A slotted copper cup carries the contact disc of a vacuum interrupter, and its soft arms must not bear the contact force of 2230 N. This strut takes it. It stands in a recess of the cup's floor, 18 mm across and 1 mm deep; from that recess's bottom, the underside of the disc lies at 12 mm. The cup's bore is 28 mm. The arms have about 2 µΩ and should keep nearly all the current, because it makes the arc's magnetic field. The disc has to rest on the cup's rim, and everything passes a vacuum furnace at up to 870 °C. With two in a unit, 60,000 are needed a year.

The strut has to be strong and conduct badly, and it must not disturb the field, so it is non-magnetic 304L. A spool shape serves both needs. Its ends are 17.9 mm across and 2 mm thick, which fits the recess with 0.1 mm for filler and spreads the force on the soft copper. The waist is 10 mm: 2230 N / 78.5 mm² = 28 MPa. It is 8 mm long and has about 70 µΩ, so roughly 3% of the current strays through it.

The length is 11.95 mm, 0.05 mm short of the room. That way the disc always seats on the rim, and a film of filler closes the gap and passes the force on.

Spools are turned from bar, parted off and faced to length, then nickel-plated, since silver-copper filler does not wet the bare steel.

CAD program (FreeCAD, mm):

```python
"""Contact support."""

import FreeCAD as App
import Part
from FreeCAD import Vector

BRAZE_GAP = 0.1  # on the diameter
EDGE = 0.5  # chamfer on turned edges
CUP_H = 21
CUP_FLOOR = 8
SUPPORT_D, SUPPORT_WAIST, SUPPORT_END, SUPPORT_SEAT = 18, 10, 2, 1
DISC_BOSS = 2
SUPPORT_Z = CUP_FLOOR - SUPPORT_SEAT
SUPPORT_H = CUP_H - DISC_BOSS - SUPPORT_Z - BRAZE_GAP / 2  # short by a film of filler, so that the disc seats on the arms


def rims(part, *places):
    """The round edges at the given (diameter, height) places."""
    return [e for e in part.Edges if isinstance(e.Curve, Part.Circle) for d, z in places
            if abs(2 * e.Curve.Radius - d) < 0.01 and (e.Curve.Center - Vector(0, 0, z)).Length < 0.01]


d = SUPPORT_D - BRAZE_GAP
spool = Part.makeCylinder(SUPPORT_WAIST / 2, SUPPORT_H)
ends = [Part.makeCylinder(d / 2, SUPPORT_END, Vector(0, 0, z)) for z in (0, SUPPORT_H - SUPPORT_END)]
spool = spool.multiFuse(ends).removeSplitter()
spool = spool.makeChamfer(EDGE, rims(spool, (d, 0), (d, SUPPORT_H)))

result = spool
Part.show(result)
```
